The links of a robot arm are held together by small screws set round each joint's port. The arm works over food and in public view, so the screw heads must be covered. This part does that.

- Seat: a groove 67 mm across and 9 wide, open to one side. The port beside it is 70 across, in one place 72.
- Six countersunk M3 heads lie flush in the groove's floor.
- It must stay on by itself while the arm turns at 180°/s, yet come off by hand for service, over the port.
- Wiped daily with food-safe cleaner; 5 to 40 °C.
- 600 a year.

It has to grip without a fastener and come off by hand, so it should be an elastic ring. Silicone stands the cleaner and keeps its stretch for years.

The bore is 65 mm on a 67 mm seat. That 3 % of stretch holds it in place, and to pass the 72 mm port it has to stretch by only 11 %, which fingers can manage.

It is 9 mm wide, as wide as the groove, so no crumb finds a gap beside it. The groove is 1.5 mm deep and the ring 3 mm thick, so it stands about 1.4 mm proud of the 70 mm port, and fingers find an edge to roll it off by. Beside the 72 mm port the groove is 2.5 mm deep and the ring stands less than 0.5 mm proud, too little to catch. There two thumbs push the ring together along its round until a loop lifts.

The section is a plain rectangle. So extruded tube, 71 mm outside, is simply cut into slices, and no mould is needed. Ordinary tube this wide can vary by 2 mm in the bore, which would take all the grip, so it must be ordered with the bore held to 65 ±1.3 mm. The widest ring then still stretches by 1 % on its seat, and the tightest by 13 % over the 72 mm port.

CAD program (CadQuery, mm):

```python
"""Small band."""

import cadquery as cq

port = 70
BAND_W, BAND_T, BAND_STEP, BAND_STRETCH = 9, 3, 3, 2

rebate = port - BAND_STEP
band_bore = rebate - BAND_STRETCH

result = (
    cq.Workplane("XY")
    .circle(band_bore / 2 + BAND_T)
    .circle(band_bore / 2)
    .extrude(-BAND_W)
)
```
